- A flap over the inner side of a toy robot's left leg. It lies shut when the robot walks and folds out by 180° in another form of the toy.
- Datum: the middle of the hinge axis, which runs fore and aft near the foot.
- The leg's flat side is 1.25 mm behind the axis. The area to cover reaches about 16 mm forward, 16 mm back and 32 mm up.
- The leg has two prongs, each 3.0 mm wide along the axis, 4.0 mm up the leg, and centred 2.25 mm from the datum. They rise 1.5 mm past the axis, with 1.91 mm seats and 1.75 mm throats.
- Between them stands a post 1.2 mm wide, its top 1.6 mm behind the axis. Prongs and post rise from a pocket in the flat side, 9.5 mm along the axis and 6 mm up the leg, centred on the datum. Its floor is 2.65 mm behind the axis.
- Pressed on by hand, 23 N at most; friction holds the angle. Yearly need: 200,000.

The prongs' seats ask for a 2.0 mm hinge bar. It crosses a window 8.8 mm wide, open at the lower edge, which leaves 0.65 mm beside each prong and lets the flap swing right over. A 3.2 mm collar in the middle lands on the post and sets the bar's depth. It also sits between the prongs and keeps the flap from sliding.

Pressing on puts 11.5 N on each seat, 2.15 mm from the bar's end: 11.5 x 2.15 / 0.785 = 31 MPa at most. ABS takes that, without much to spare.

The flap is a 2 mm plate, 32.9 x 33.1 mm, 0.25 mm clear of the leg. A low rim, a pad and five slanted slots pattern it. The mould parts through the hinge bar, and all slots run straight through in the direction of opening.

The part in CadQuery (millimetres):

```python
"""Left cover. x runs back, y up and z toward the leg; the middle of the hinge axis is at (11, 0.8, 0)."""

import math
import cadquery as cq

DRAFT = 1.0
LEAD = 0.3  # lead-in chamfer
FAR = 30  # a cut that runs out of the piece ends here
COVER_AT = (11, 0.8)
COVER_BAR_D = 2.0
COVER_COLLAR = (3.2, 1.2)
COVER = [(-5.3, -0.2, 0.8), (27.6, -0.2, 0.8), (27.6, 20.9, 1), (6, 32.9, 2), (-5.3, 32.9, 3)]
COVER_T, COVER_RIM_W, COVER_RIM_H = 2.0, 1.3, 0.4
COVER_SLOT_ANGLE, COVER_SLOT_W = -25, 3.8
COVER_SLOTS = [((0.4, 10.5), 8.7, 16.8), ((0.4, 18.7), 6.5, 6.5), ((0.4, 26.9), 8, 8), ((23, 8.5), -9, -9), ((22.8, 16.8), -7.2, -7.2)]  # the round end; the length of each side
COVER_PAD, COVER_PAD_W = ((11.5, 18.5), (13.5, 29.3)), 7
COVER_WINDOW_W, COVER_WINDOW_TOP = 8.8, 3.4


def section(points, z=0, inset=0):
    """The outline at height z, moved inward by inset, with its corners rounded."""
    spots = [cq.Vector(x, y, 0) for x, y, _ in points]
    ways = [(b - a).normalized() for a, b in zip(spots, spots[1:] + spots[:1])]
    arcs = []
    for k, point in enumerate(points):
        come, go = ways[k - 1], ways[k]
        corner = spots[k] + cq.Vector(0, 0, 1).cross(come + go) * (inset / (1 + come.dot(go)))
        run = max(point[2] - inset, 0.15) * math.tan(come.getAngle(go) / 2)
        arcs.append((corner - come * run, corner + go * run))
    outline = cq.Workplane("XY", origin=(0, 0, z)).moveTo(arcs[-1][1].x, arcs[-1][1].y)
    for start, end in arcs:
        outline = outline.lineTo(start.x, start.y).tangentArcPoint((end.x, end.y), relative=False)
    return outline.close()


def half_slot(at, right, left):
    """Round at one end, and cut straight across at the other, where its two sides have these lengths."""
    half = math.copysign(COVER_SLOT_W / 2, right)
    angle = math.radians(COVER_SLOT_ANGLE)
    plane = cq.Plane(origin=(*at, -COVER_T / 2), xDir=(math.cos(angle), math.sin(angle), 0), normal=(0, 0, 1))
    return (
        cq.Workplane(plane)
        .moveTo(0, -half)
        .lineTo(right, -half)
        .lineTo(left, half)
        .lineTo(0, half)
        .threePointArc((-half, 0), (0, -half))
        .close()
        .extrude(COVER_T)
        .edges("|Z")
        .filter(lambda e: math.dist((e.Center().x, e.Center().y), at) > COVER_SLOT_W)
        .fillet(LEAD)
    )


def make_pad():
    """A drafted slot that narrows upward, with a chamfer at its top."""
    (x0, y0), (x1, y1) = COVER_PAD
    height = COVER_T / 2
    length = math.dist(*COVER_PAD) + COVER_PAD_W
    slim = height * math.tan(math.radians(DRAFT))
    top = slim + LEAD
    plane = cq.Plane(origin=((x0 + x1) / 2, (y0 + y1) / 2, 0), xDir=(x1 - x0, y1 - y0, 0), normal=(0, 0, 1))
    return (
        cq.Workplane(plane)
        .slot2D(length, COVER_PAD_W)
        .workplane(offset=height - LEAD)
        .slot2D(length - 2 * slim, COVER_PAD_W - 2 * slim)
        .workplane(offset=LEAD)
        .slot2D(length - 2 * top, COVER_PAD_W - 2 * top)
        .loft(ruled=True)
    )


def make_right_cover():
    """z = 0 is the plane of its hinge bar."""
    half = COVER_T / 2
    cover = (
        section(COVER, -half)
        .extrude(COVER_T)
        .faces("<Z").edges().chamfer(LEAD)
        .faces(">Z").edges().chamfer(COVER_RIM_H)
    )

    # the recess inside the rim, around the pad
    floor = section(COVER, half - COVER_RIM_H, COVER_RIM_W + COVER_RIM_H).val()
    mouth = section(COVER, half, COVER_RIM_W).val()
    recess = cq.Workplane(obj=cq.Solid.makeLoft([floor, mouth], True))
    cover = cover.cut(recess.cut(make_pad()))

    for at, right, left in COVER_SLOTS:
        cover = cover.cut(half_slot(at, right, left))

    window = (
        cq.Workplane("XY")
        .box(COVER_WINDOW_W, FAR + COVER_WINDOW_TOP, COVER_T, centered=(True, False, True))
        .translate((COVER_AT[0], -FAR, 0))
    )
    hinge = cq.Workplane("YZ", origin=(*COVER_AT, 0))
    bar = hinge.circle(COVER_BAR_D / 2).extrude(COVER_WINDOW_W / 2, both=True)
    collar = hinge.circle(COVER_COLLAR[0] / 2).extrude(COVER_COLLAR[1] / 2, both=True)
    return cover.cut(window).union(bar).union(collar)


result = make_right_cover().mirror("XY")
```
